Thinning scissors should shut without a click. Design the soft stop that sits on one finger ring and meets the other ring at the end of the stroke.

It stands on a flat about 3 mm wide, cut on a rounded rim 5 mm thick. With the blades closed as they should be, the other ring is 3.8 mm above that flat, so this height also sets the blades' overlap. A steel stud stands in the middle: 2.5 mm in diameter up to 1.3 mm, then a grooved head of 3 mm diameter up to 2.5 mm. The stop has to hold on to that head for good. The closing force reaches 30 N, about 600,000 light strokes come in a year, and alcohol and oil get on it. Yearly need: 6,000.

The stop must be soft, tough and permanently fixed to the stud, so it is TPU injection moulded straight over the head. The material flows under the head and into its grooves, and no glue is needed.

The height is 3.8 mm, which leaves 1.3 mm of TPU above the steel to take the blow. Spread over the head's 7 mm², 30 N is about 4 MPa. The nose itself is pressed harder: its rounding leaves a flat only about 0.8 mm across, and the other ring's rim is rounded too, so the nose must squash by more than 0.6 mm, about half the TPU above the steel, before it bears over the head's full 3 mm. How far it squeezes, and how it wears, must be tested.

A diameter of 4.3 mm overhangs the flat a little but stays within the rim's 5 mm, and gives 0.65 mm beside the head, thinning to about 0.5 mm at its upper corner. The nose is rounded to 1.7 mm, so it meets the other ring without a sharp edge that could tear. The sides have 1 degree of draft, and the mould parts at the foot.

The model, in FreeCAD:

```python
"""Bumper."""

import math

import FreeCAD as App
import Part
from FreeCAD import Vector

BUMPER_D, BUMPER_H, BUMPER_R = 4.3, 3.8, 1.7
DRAFT = 1
SHANK_D, SHANK_L, KNURL_D, KNURL_L = 2.5, 1.3, 3, 1.2
RIBS, RIB_H = 16, 0.1


def make_bumper_stud():
    shank = Part.makeCylinder(SHANK_D / 2, SHANK_L)
    r = KNURL_D / 2
    outline = Part.makePolygon(
        [
            Vector(r + RIB_H, 0, SHANK_L),
            Vector(r, RIB_H, SHANK_L),
            Vector(r - RIB_H, 0, SHANK_L),
            Vector(r, -RIB_H, SHANK_L),
            Vector(r + RIB_H, 0, SHANK_L),
        ]
    )
    rib = Part.Face(outline).extrude(Vector(0, 0, KNURL_L))
    ribs = [
        rib.rotated(Vector(0, 0, 0), Vector(0, 0, 1), i * 360 / RIBS)
        for i in range(RIBS)
    ]
    knurl = Part.makeCylinder(KNURL_D / 2, KNURL_L, Vector(0, 0, SHANK_L)).cut(ribs)
    return shank.fuse(knurl)


top_r = BUMPER_D / 2 - BUMPER_H * math.tan(math.radians(DRAFT))
bumper = Part.makeCone(BUMPER_D / 2, top_r, BUMPER_H)
top_edges = [e for e in bumper.Edges if e.CenterOfMass.z > BUMPER_H - 0.001]
bumper = bumper.makeFillet(BUMPER_R, top_edges)
bumper = bumper.cut(make_bumper_stud())

result = bumper
Part.show(result)
```
